Cover the muffler's side of a backpack blower's engine against touch, but let the cooling air out.

Datum: crank axis and fan casing's seam; x right, y up, z rearward.
- The casing's rim is at z 50, with bosses for 4.8 mm tapping screws at (82, 185.5), (134, 45) and (79, −72.5).
- The muffler fills x 56 to 114, y 34 to 152, z 60 to 132. Outside it stands a heat shield, face at x 119.5.
- The tailpipe, 8 x 16 mm, is centred on (112, 60) and ends at z 169. Round it is the shield's sleeve, 15 x 24 mm, up to z 165.
- The engine cover adjoins at x 58, but bulges out to x 80 at y 72. Below the bulge the oil filler's rubber cup needs an opening out to x 90, from y −48 to 26.

Allow for 120 °C. No air opening wider than 6 mm. 30,000 a year.

At 120 °C PP is too soft, so the cover is glass-filled nylon, PA6-GF30, injection moulded with a 2.5 mm wall.

It is a shell open toward the casing. Three recessed lugs, 3 mm thick, sit on the bosses. Toward the engine cover it leaves a 0.3 mm gap, and an opening for the oil filler's cup.

The rear face slopes forward toward the outside, and at the tailpipe it would lie well below the pipe's end. A hood raises it there to z 163, so the pipe stands 6 mm out and blows clear of the plastic. The hole in the hood is 20 x 34 mm and leaves 2.5 mm beside the sleeve.

Slots 5 mm wide in the rear face, and 4.5 to 5 mm wide in the side, let the warm air out. The rear slots and the hood's hole open along the mould's pull; one slide forms those in the side.

The model, in FreeCAD:

```python
"""Muffler cover."""

import math
import FreeCAD as App
import Part
from FreeCAD import Vector


def both(half):
    """An outline of corners (x, y, radius), anticlockwise, from its right half."""
    return half + [(-x, y, r) for x, y, r in reversed(half)]


def rect(x0, y0, x1, y1, r=0):
    return [(x0, y0, r), (x1, y0, r), (x1, y1, r), (x0, y1, r)]


WALL = 2.5
CLEAR = 5.4
SKIRT_Z = 50
COVER_Z = 179
COVER = both([(45, -76, 20), (126, -47, 30), (124, 90, 40), (93, 205, 0)])
COVER_SIDE = [(-110, 20, 0), (195, 20, 0), (177, 168, 30), (70, COVER_Z, 200), (-110, COVER_Z, 0)]
COVER_ROWS = [(25, 3, 6), (140, -23, -37)]  # x, and how far the side outline has dropped and drawn in there
SHIELD = both([(48, -77, 12), (56, -38, 20), (56, 30, 15), (78, 72, 12), (62, 164, 30), (62, 215, 0)])
MUFFLER_GRILLES = [
    [(93, -50, 0), (112, -42, 0), (115, 29, 0), (93, 29, 0)],
    [(66, 31, 0), (94, 31, 0), (94, 92, 0), (110, 92, 0), (96, 143, 0), (72, 148, 0), (85, 70, 0)],
]
HOOD = rect(97, 34, 127.5, 88, 5)
HOOD_Z = 163
OIL_PORT = [(47, -46, 5), (90, -48, 5), (90, 26, 8), (64, 18, 8), (47, 3, 8)]
COVER_LUGS = [(82, 185.5), (134, 45), (79, -72.5)]


def outline(points, inset=0, plane="XY", origin=(0, 0, 0)):
    """A closed wire through corners (x, y, radius), drawn in by inset."""

    def place(p):
        return Vector(*origin) + (Vector(0, p.x, p.y) if plane == "YZ" else p)

    spots, arcs = [Vector(x, y, 0) for x, y, _ in points], []
    for k, (_, _, r) in enumerate(points):
        a = (spots[k] - spots[k - 1]).normalize()
        b = (spots[(k + 1) % len(spots)] - spots[k]).normalize()
        turn = math.atan2(a.cross(b).z, a.dot(b))
        corner = spots[k] + Vector(-a.y - b.y, a.x + b.x, 0) * (inset / (1 + a.dot(b)))
        run = max(r - inset * math.copysign(1, turn), 0) * math.tan(abs(turn) / 2) if r else 0
        start, end = corner - a * run, corner + b * run
        chord = (start + end) * 0.5
        middle = chord + (corner - chord) * (math.tan(turn / 4) / math.tan(turn / 2))
        arcs.append((place(start), place(middle), place(end)))
    edges = []
    last = arcs[-1][2]
    for start, middle, end in arcs:
        edges.append(Part.LineSegment(last, start).toShape())
        if (end - start).Length > 1e-6:
            edges.append(Part.Arc(start, middle, end).toShape())
        last = end
    return Part.Wire(edges)


def prism(points, z0, z1, draft=1, inset=0):
    """An outline at z0 that narrows by its draft toward z1."""
    base = outline(points, inset, origin=(0, 0, z0))
    if not draft:
        return Part.Face(base).extrude(Vector(0, 0, z1 - z0))
    top = outline(points, inset + (z1 - z0) * math.tan(math.radians(draft)), origin=(0, 0, z1))
    return Part.makeLoft([base, top], True, True)


def pin(d, z0, z1, at, draft=1):
    """A boss or hole of diameter d at z0, that narrows by its draft toward z1."""
    high = abs(z1 - z0)
    low, top = d / 2, d / 2 - high * math.tan(math.radians(draft))
    if z1 < z0:
        low, top = top, low
    cone = Part.makeCone(low, top, high, Vector(*at, min(z0, z1)))
    # turn the seam toward the inside of the cover, where it is cut away
    cone.rotate(Vector(*at, 0), Vector(0, 0, 1), math.degrees(math.atan2(40 - at[1], 45 - at[0])))
    return cone


def box(x0, y0, z0, x1, y1, z1):
    return Part.makeBox(x1 - x0, y1 - y0, z1 - z0, Vector(x0, y0, z0))


def ruled(points, rows, inset):
    """A side outline (y, z), led through rows of x and its shift."""
    return Part.makeLoft([outline(points, inset, "YZ", row) for row in rows], True, True)


def louvres(panel, first, count, pitch, gap, droop, z0, z1, flat=0):
    """Slots within a panel, level for flat on each side of the middle and drooping beyond."""
    fall = (150 - flat) * math.tan(math.radians(droop))
    slot = prism(
        [
            (-150, -fall, 0), (-flat - 1, 0, 0), (flat + 1, 0, 0), (150, -fall, 0),
            (150, gap - fall, 0), (flat + 1, gap, 0), (-flat - 1, gap, 0), (-150, gap - fall, 0),
        ],
        z0, z1, 0,
    )
    field = prism(panel, z0, z1, 0)
    pieces = []
    for k in range(count):
        pieces += field.common(slot.translated(Vector(0, first + k * pitch, 0))).Solids
    return [s for s in pieces if s.Volume > 25 * (z1 - z0)]


def rim_edges(faces, x0):
    """The edges round a group of faces, behind the rim and to the right of x0."""
    edges = [e for f in faces for e in f.Edges]
    return [
        e for e in edges
        if sum(e.isSame(other) for other in edges) == 1 and e.CenterOfMass.z > SKIRT_Z and e.CenterOfMass.x > x0
    ]


def normal(face):
    """The outward normal in the middle of a face."""
    u0, u1, v0, v1 = face.ParameterRange
    return face.normalAt((u0 + u1) / 2, (v0 + v1) / 2)


def cover_body(inset):
    """The form of the cover: its flank and the exhaust hood."""
    flank = prism(COVER, SKIRT_Z - 10, 200, 1.5, inset - 0.3).common(ruled(COVER_SIDE, COVER_ROWS, inset * 1.06))
    flank = flank.Solids[0]
    roof = [f for f in flank.Faces if normal(f).z > 0.06]
    flank = flank.makeFillet(8 - inset, rim_edges(roof, 26))
    hood = prism(HOOD, SKIRT_Z - 10, HOOD_Z - inset, 1, inset - 1)
    top = max(hood.Faces, key=lambda f: f.CenterOfMass.z)
    hood = hood.makeFillet(4 - inset, top.Edges)
    return flank.fuse(hood)


def cover_shell(lugs):
    spots = [(x * k, y * k) for x, y in lugs for k in (1, 0.96)]
    bosses = [pin(15, SKIRT_Z, SKIRT_Z + 12, at, 2) for at in spots]
    shell = bosses[0].multiFuse(bosses[1:])
    for at in spots:
        shell = shell.cut(pin(10.4, SKIRT_Z + 13, SKIRT_Z + 3, at))
    for x, y in lugs:
        shell = shell.cut(Part.makeCylinder(CLEAR / 2, 3, Vector(x, y, SKIRT_Z)))
    return (
        shell.fuse(cover_body(0))
        .cut(cover_body(WALL))
        .cut(box(-200, -200, 0, 200, 250, SKIRT_Z))
        .cut(prism(OIL_PORT, 140, 190, 0))
    )


def side_louvres():
    """One row under the exhaust hood, and two above it."""
    return [box(90, y, 64, 150, y + 4.5, 138) for y in range(-30, 28, 8)] + [
        box(90, y, z0, 150, y + 5, z1) for y in range(96, 160, 9) for z0, z1 in ((60, 94), (97, 138 - (y - 96) / 4))
    ]


grilles = [slot for panel in MUFFLER_GRILLES for slot in louvres(panel, -34, 22, 9.5, 5, 12, 138, 190)]

cover = (
    cover_shell(COVER_LUGS)
    .cut(prism(SHIELD, SKIRT_Z - 10, 200, 1, -3.5 - 0.3))  # seam between the covers
    .cut(grilles)
    .cut(prism(rect(102, 44, 122, 78, 2), 150, 170, 0))  # exhaust
    .cut(side_louvres())
)

result = cover.removeSplitter()
Part.show(result)
```
